Ten a year are needed of a piece that spans the swing arm of a robot's drive wheel, backs its spring, stops its rise and holds its drop switch. From a datum above the axle, level with the supports' tops (y to the rear), the supports are 10 x 16 mm at (±15.5, -60) and 16 x 10 mm at (0, 48), each with a central pilot hole for an ST2.9 screw; the arm pivots at y = -60, 28 mm down, and its top, 20 mm down, has a pocket 3 mm deep at y = 33 for a spring of 9 mm outside and 7.4 mm inside diameter, which pushes with 12 N. The arm may rise only 0.5° before it is stopped, with up to 60 N; the switch, 6.4 mm thick and centred on x = 0, has M2 holes at y = -79 ± 4.75, 7.9 mm down, and its height is set at assembly, while a cover lies 17 mm above the datum.

One post can do two jobs. At y = 33 a 6.5 mm post hangs inside the spring, guides it, and ends 0.8 mm above the pocket's floor. That point is about 96 mm from the pivot, where 0.5° is 0.84 mm, so the post is also the stop.

The span is a bar 16 mm wide and 12 mm thick. With 60 N at the post it bends by 60 × 93 × 15 / 108 = 775 N mm, or 2 MPa, which printed PETG bears easily. Screw heads on top still clear the cover. At the front the bar widens to 41 mm to reach both supports.

A 5 mm tab hangs beside the switch, with upright slots that let it move 1.2 mm up or down. The piece is printed on its flat top with the post upright; the stop only presses the post's layers together.

The model, in FreeCAD:

```python
"""Wheel bridge. Seats the spring, stops the swing arm's tail just above its place on a level floor, and holds the drop switch."""

from math import radians, tan

import FreeCAD as App
import Part
from FreeCAD import Vector

UP, DOWN = Vector(0, 0, 1), Vector(0, 0, -1)
SIDES = (1, -1)  # the viewer's right, then left
CLEAR = {2: 2.4, 2.5: 2.9, 3: 3.4, 4: 4.5}  # clearance holes of metric screws
TAP_CLEAR = 3.2
SWITCH_T = 6.4
SWITCH_PITCH = 9.5
SWITCH_SET = 1.2
WHEEL_D = 72
AXLE_Z = WHEEL_D / 2
SWING_Y = -60
WHEEL_RISE = 0.5
STOP_POST_D = 6.5
NOSE_R = 8
SPRING_Y = 33
SPRING_SEAT = 3
LUG_X, LUG_T, BRIDGE_Z, BRIDGE_T, BRIDGE_W, BRIDGE_POST_Y = 15.5, 10, 64, 12, 16, 48
BRIDGE_HOLES = ((-LUG_X, SWING_Y), (LUG_X, SWING_Y), (0, BRIDGE_POST_Y))
DROP_SWITCH_Y, DROP_SWITCH_Z, DROP_TAB = -79, 56.1, 5  # the nose trips the switch when the wheel has dropped 6.6 of its 7.8
WHEEL_SPRING = dict(wire=0.8, outer=9, active_coils=9, free_length=39, fitted_length=BRIDGE_Z - AXLE_Z - NOSE_R + SPRING_SEAT)  # 20 N on each tyre, and more as it pulls


def box(xs, ys, zs):
    """A block between two values on each axis."""
    return Part.makeBox(*(abs(b - a) for a, b in (xs, ys, zs)), Vector(min(xs), min(ys), min(zs)))


def posts(points, d, length, way=UP):
    """Cylinders that start at the points and run along way."""
    return [Part.makeCylinder(d / 2, length, Vector(*p), way) for p in points]


def slab(width, height, radius, length, centre):
    """A rounded rectangle on the XY plane, extruded along its normal."""
    x, y = centre
    block = box((x - width / 2, x + width / 2), (y - height / 2, y + height / 2), (0, length))
    corners = [e for e in block.Edges if e.BoundBox.ZLength > length / 2]
    return block.makeFillet(radius, corners)


def oblong(x, width, height, length, centres):
    """Upright slots with round ends on the YZ plane at x, extruded along its normal."""
    r, h = width / 2, (height - width) / 2
    slots = []
    for y, z in centres:
        a, b = Vector(x, y + r, z - h), Vector(x, y + r, z + h)
        c, d = Vector(x, y - r, z + h), Vector(x, y - r, z - h)
        outline = Part.Wire([
            Part.LineSegment(a, b).toShape(),
            Part.Arc(b, Vector(x, y, z + h + r), c).toShape(),
            Part.LineSegment(c, d).toShape(),
            Part.Arc(d, Vector(x, y, z - h - r), a).toShape(),
        ])
        slots.append(Part.Face(outline).extrude(Vector(length, 0, 0)))
    return slots


def at_z(points, z):
    return [(x, y, z) for x, y in points]


def moved(points, x, y):
    return [(u + x, v + y) for u, v in points]


DROP_SWITCH_HOLES = [(DROP_SWITCH_Y + s * SWITCH_PITCH / 2, DROP_SWITCH_Z) for s in SIDES]

rise = round((SPRING_Y + STOP_POST_D / 2 - SWING_Y) * tan(radians(WHEEL_RISE)), 1)
tab, level = SWITCH_T / 2, DROP_SWITCH_Z - BRIDGE_Z
front, rear = DROP_SWITCH_Y - 10, SWING_Y - NOSE_R

bridge = slab(2 * LUG_X + LUG_T, 2 * NOSE_R, 3, BRIDGE_T, (0, SWING_Y))
bridge = bridge.multiFuse([
    box((-BRIDGE_W / 2, BRIDGE_W / 2), (SWING_Y, BRIDGE_POST_Y + LUG_T / 2), (0, BRIDGE_T)),
    *posts([(0, SPRING_Y, 0)], STOP_POST_D, WHEEL_SPRING["fitted_length"] - rise, DOWN),
    box((tab, tab + DROP_TAB), (front, rear), (level - 5, BRIDGE_T)),
]).removeSplitter()

holes = posts(at_z(BRIDGE_HOLES, 0), TAP_CLEAR, BRIDGE_T, UP)
holes += oblong(tab, CLEAR[2], CLEAR[2] + 2 * SWITCH_SET, DROP_TAB, moved(DROP_SWITCH_HOLES, 0, -BRIDGE_Z))
for hole in holes:
    bridge = bridge.cut(hole)

result = bridge
Part.show(result)
```
